- Shows minutes of arc on the handwheel of a rotary table. One turn of the handwheel is 4 degrees.
- It sits on the handwheel's hub, 41.96 mm across, in a space 24.6 mm long between a fixed collar and the handwheel's face.
- The collar is 86 mm across and carries a vernier on its rim, to be read against the dial.
- The user slips the dial to zero, then fixes it with a hand-turned M5 screw, 12 mm long under a head 9 mm across and 9 mm high.
- Nothing may pass 44 mm from the axis, where the machine's table lies.
- Coolant, oily fingers; it must stay legible.
- 400 a year.

Four degrees are 240 minutes, so the rim gets 240 ticks. I make it 86 mm across, level with the vernier, which spaces them 1.1 mm apart. Units, fives and tens are 3, 4.5 and 6 mm long, and the rim is 8 mm wide to hold them.

With ticks alone, the 24 tens would look alike, and the user couldn't find zero or read the minutes without counting. So figures are engraved beside the tens, 2.5 mm high: 0, 10, 20, 30, 40 and 50, four times round. They stand upright to a user at the handwheel, and rise as it is turned clockwise. They fit past the ends of the units, where the rim has 4.5 mm left inside its chamfer.

Behind the rim the dial steps down to a hub 56 mm across and 16 mm long. Its wall is 7 mm thick, enough thread for the M5 screw. The screw bears on the handwheel's hub, and because the dial's hub is low, the head ends at 42 mm radius, inside the rim and clear of the machine.

The bore is 42 mm, a close sliding fit. At 24 mm long, the dial has 0.3 mm of air at each end. Free-cutting steel takes clean engraving, and chrome keeps the ticks from rusting.

The model, in FreeCAD:

```python
"""Dial."""

import FreeCAD as App
import Part
from FreeCAD import Vector

EDGE = 0.5
TICK_DEPTH, TICK_LENGTHS = 0.2, (3, 4.5, 6)  # units, fives, tens
DIAL_D = 86
DIAL_L = 24
DIAL_HUB_D = 56
DIAL_HUB_L = 16
DIAL_BORE = 42
MINUTES = 240
THUMB_Z = 7
FIGURE_Z, FIGURE_ANGLES = 17.5, (2, 4.7)  # foot of the figures; degrees from the tick to the middle of each digit
COLUMNS, ROWS = (0, 0.4, 1.1, 1.5), (0, 0.4, 1.05, 1.45, 2.1, 2.5)  # edges of a digit's strokes
LANDS = {  # what stays standing in each digit, from column to column and from row to row
    "0": [(1, 2, 1, 4)],
    "1": [(0, 2, 0, 5)],
    "2": [(0, 2, 3, 4), (1, 3, 1, 2)],
    "3": [(0, 2, 3, 4), (0, 2, 1, 2)],
    "4": [(1, 2, 3, 5), (0, 2, 0, 2)],
    "5": [(1, 3, 3, 4), (0, 2, 1, 2)],
}


def stepped(z, *steps):
    """(r, z) outline of a shaft from z through (diameter, end) steps, with its outer corners chamfered."""
    points, sizes = [], [0, *(d for d, _ in steps), 0]
    for before, (d, end), after in zip(sizes, steps, sizes[2:]):
        a, b = (EDGE if d - other >= 4 * EDGE else (d - other) / 2 for other in (before, after))
        points += [(d / 2 - a, z), (d / 2, z + a)] if a > 0 else [(d / 2, z)]
        points += [(d / 2, end - b), (d / 2 - b, end)] if b > 0 else [(d / 2, end)]
        z = end
    return list(dict.fromkeys(points))


def bored(z, *steps):
    """(r, z) outline of a bore from z through (diameter, end) steps, with both mouths chamfered."""
    points = [(steps[0][0] / 2 + EDGE, z)]
    z += EDGE
    for d, end in steps:
        points += [(d / 2, z), (d / 2, end)]
        z = end
    return points[:-1] + [(d / 2, z - EDGE), (d / 2 + EDGE, z)]


def turned(outside, inside):
    """Revolves what lies between two outlines."""
    points = [Vector(r, 0, z) for r, z in outside + inside[::-1]]
    section = Part.Face(Part.makePolygon(points + points[:1]))
    return section.revolve(Vector(0, 0, 0), Vector(0, 0, 1), 360)


def hole(d, depth):
    """A drill that reaches depth below its place and stands 1 mm proud of it."""
    return Part.makeCylinder(d / 2, depth + 1, Vector(0, 0, -depth))


def radial(r, angle, z):
    """A place on a cylinder about z, looking outward."""
    turn = App.Placement(Vector(0, 0, 0), App.Rotation(Vector(0, 0, 1), angle))
    return turn * App.Placement(Vector(r, 0, z), App.Rotation(Vector(0, 1, 0), 90))


def scale_ticks(count):
    return [(360 * k / count, TICK_LENGTHS[(k % 5 == 0) + (k % 10 == 0)]) for k in range(count)]


def tick_section(d):
    return [(d / 2 - TICK_DEPTH, 0), (d / 2 + TICK_DEPTH, -2 * TICK_DEPTH), (d / 2 + TICK_DEPTH, 2 * TICK_DEPTH)]


def engrave(shape, d, z, way, ticks):
    """V ticks (angle, length) on a rim, from its edge at z."""
    points = [Vector(x, y, z - way) for x, y in tick_section(d)]
    vee = Part.Face(Part.makePolygon(points + points[:1]))
    return shape.cut([
        vee.extrude(Vector(0, 0, way * (length + 1))).rotated(Vector(0, 0, 0), Vector(0, 0, 1), angle)
        for angle, length in ticks
    ])


def patch(left, right, low, high):
    """A block between columns and rows of a digit, as deep in the rim as a tick."""
    corner = Vector(DIAL_D / 2 - TICK_DEPTH, COLUMNS[left] - COLUMNS[-1] / 2, FIGURE_Z + ROWS[low])
    return Part.makeBox(2 * TICK_DEPTH, COLUMNS[right] - COLUMNS[left], ROWS[high] - ROWS[low], corner)


def engrave_figures(shape):
    """0 to 50 beside the tens, rising as the handwheel turns clockwise."""
    digits = {name: patch(0, 3, 0, 5).cut([patch(*land) for land in lands]) for name, lands in LANDS.items()}
    return shape.cut([
        digits[name].rotated(Vector(0, 0, 0), Vector(0, 0, 1), angle - 360 * minute / MINUTES)
        for minute in range(0, MINUTES, 10)
        for name, angle in zip(str(minute % 60), FIGURE_ANGLES)
    ])


MINUTE_SCALE = (DIAL_D, DIAL_L, -1, scale_ticks(MINUTES))
DIAL_OUT, DIAL_IN = stepped(0, (DIAL_HUB_D, DIAL_HUB_L), (DIAL_D, DIAL_L)), bored(0, (DIAL_BORE, DIAL_L))

dial = turned(DIAL_OUT, DIAL_IN)
thumb_hole = hole(5, DIAL_HUB_D / 2)
thumb_hole.Placement = radial(DIAL_HUB_D / 2, 0, THUMB_Z) * thumb_hole.Placement
dial = dial.cut(thumb_hole)
dial = engrave(dial, *MINUTE_SCALE)
dial = engrave_figures(dial)

result = dial
Part.show(result)
```
